A transfer switch's drive is stopped at each of its three positions by a cushioned post. I need that post, one design for all three places.

It stands between two steel frame plates whose inner faces are 34 apart. Each plate is 2 thick and has a reamed 6.0 seat; other pillars hold the plates together.

In two places a polyurethane sleeve, 18 outside, surrounds the post, and a rack 10 thick strikes it midway between the plates. In the third, a rocking stop, 11 thick with a 17 bore, turns on a polyurethane bush close to one plate. The bores of sleeve and bush will follow your diameter, but leave them a wall of at least 4.

The hardest blow is 1.7 J. The sleeve should give 1.8 mm, so expect about 2 x 1.7 / 0.0018 = 1.9 kN; that is still to be tested. Someone leaning on the hand key adds a steady 525 N at other times. Dry indoor air. We use 9,000 a year.

The post is a short beam that the rack strikes in the middle, so bending sets its diameter; the rocking stop, close to one plate, bends it less. With 1.9 kN halfway between plate centres 36 apart, the moment is 1,900 x 36 / 4 = 17,100 N mm. On a diameter of 8 that gives 17,100 / 50.3 = 340 N/mm². Mild steel, which yields at about 235, would stay bent. I use quenched and tempered 42CrMo4 bar, and need no heat treatment afterwards.

A plain 6 mm pin through both seats would be simpler, but it would see about 810 N/mm². A thicker post would take wall from the rubber: 8 leaves 5 in the sleeve and about 4.4 in the bush.

Both ends are turned to spigots of 5.95 x 1.8. The shoulders, 34 apart, keep the post from moving endwise, and the spigots end 0.2 inside the plates' outer faces. It needs no thread, since the plates trap it. It is blackened against rust.

The model, in build123d:

```python
"""Stop post. Stands in both frame plates, and takes the blow of rack or rocking stop and the 525 N of the hand key"""

from build123d import *

EDGE_BREAK = 0.3  # on the spigots' ends
FRAME_GAP = 34
PILLAR_D = 8
PILLAR_SPIGOT = 5.95
PILLAR_SPIGOT_L = 1.8
PILLAR_END = FRAME_GAP / 2 + PILLAR_SPIGOT_L


def outline(corners):
    """A polygon; a corner (x, y, r) is rounded."""
    points = [c[:2] for c in corners]
    if sum(a[0] * b[1] - a[1] * b[0] for a, b in zip(points, points[1:] + points[:1])) < 0:
        points.reverse()
    with BuildSketch() as sketch:
        Polygon(*points, align=None)
        for x, y, r in (c for c in corners if len(c) == 3):
            fillet(sketch.vertices().sort_by_distance((x, y, 0))[0], r)
    return sketch.sketch


def turned(profile, mode=Mode.ADD):
    """Revolves corners (radius, z) about Z."""
    revolve(Plane.XZ * outline(profile), axis=Axis.Z, mode=mode)


def pillar_profile():
    """From the middle out to one spigot."""
    r, spigot, shoulder = PILLAR_D / 2, PILLAR_SPIGOT / 2, FRAME_GAP / 2
    return [(0, 0), (r, 0), (r, shoulder), (spigot, shoulder), (spigot, PILLAR_END - EDGE_BREAK), (spigot - EDGE_BREAK, PILLAR_END), (0, PILLAR_END)]


with BuildPart() as post:
    turned(pillar_profile())
    mirror(about=Plane.XY)

result = post.part
```
